Piston for a double-rod air cylinder, pushed by up to 10 bar from either side.
- Bore: 32 mm H9, hard anodised. The rods run in their own bushes and carry all side load.
- Datum is the face against a magnet holder, whose hub is 21.8 mm across. The holder's ring magnet, 31 mm outside, must be shut in by this face.
- A 10.96 mm plain stud reaches 10.3 mm from the datum. A 15.9 mm rod clamps the piston from the far side, and its pilot must take 2 to 4 mm of the stud.
- Seals: a piston seal 4 mm high and 2.6 mm wide for a 25 mm groove, and an 11 x 1.5 O-ring on the stud.
- At the stroke's end it lands with 603 N on a collar face 29 mm across with a 19 mm chamfered pocket. Air arrives around that face and must still reach the piston.
- Quantity: 3,000 a year.

With the side load on the bushes, the piston only has to carry the seal. It is 31.7 mm across, 0.15 mm clear of the bore all round, and has no wear ring.

A length of 7.3 mm leaves 3 mm of stud for the rod's pilot. The seal groove is 25 mm across and 3.15 mm wide. The 4 mm seal has 3.5 mm of height there, a 12% squeeze.

On the magnet side, a recess 13.4 mm across and 2 mm deep holds the O-ring, with 1.2 mm of room for its 1.5 mm cord.

On the other side a boss 22 mm across and 0.5 mm high lands outside the collar's pocket. It holds the rest of the face off the collar, so air can get in and start the return stroke.

It is turned from 6061-T6 bar, with bore, rim and both seal seats in one chucking so that they run true.

The model, in CadQuery:

```python
"""Piston."""

import cadquery as cq

BORE = 32
EDGE = 0.3  # lead-in on bores and spigots
STUD_D = 11
PISTON_D, PISTON_L = BORE - 0.3, 7.3
BOSS_D, BOSS_L = 22, 0.5  # lands on the head collar, and keeps the rest of the piston's face open to the air
PISTON_GROOVE_D, PISTON_GROOVE_W = 25, 3.15
PISTON_GROOVE_Z = (PISTON_L - BOSS_L - PISTON_GROOVE_W) / 2
STUD_RING_SEAT_D = STUD_D + 2.4
STUD_RING_SEAT_L = 2


def ring_section(d1, d2, z, width):
    """Sketch of a square ring or groove between two diameters, from z on."""
    return cq.Workplane("XZ").center((d1 + d2) / 4, z + width / 2).rect(abs(d2 - d1) / 2, width)


groove = (
    ring_section(PISTON_GROOVE_D, BORE, PISTON_GROOVE_Z, PISTON_GROOVE_W)
    .revolve(
        360,
        (-(PISTON_GROOVE_D + BORE) / 4, 0),
        (-(PISTON_GROOVE_D + BORE) / 4, 1),
    )
)

piston = (
    cq.Workplane("XY")
    .circle(PISTON_D / 2)
    .extrude(PISTON_L - BOSS_L)
    .edges("%CIRCLE")
    .chamfer(EDGE)
    .faces(">Z")
    .workplane()
    .circle(BOSS_D / 2)
    .extrude(BOSS_L)
    .faces("<Z")
    .workplane()
    .cboreHole(STUD_D, STUD_RING_SEAT_D, STUD_RING_SEAT_L)
    .faces("<Z")
    .edges(cq.selectors.RadiusNthSelector(0))
    .chamfer(EDGE)
    .faces(">Z")
    .edges(cq.selectors.RadiusNthSelector(0))
    .chamfer(EDGE)
    .cut(groove)
)

result = piston
```
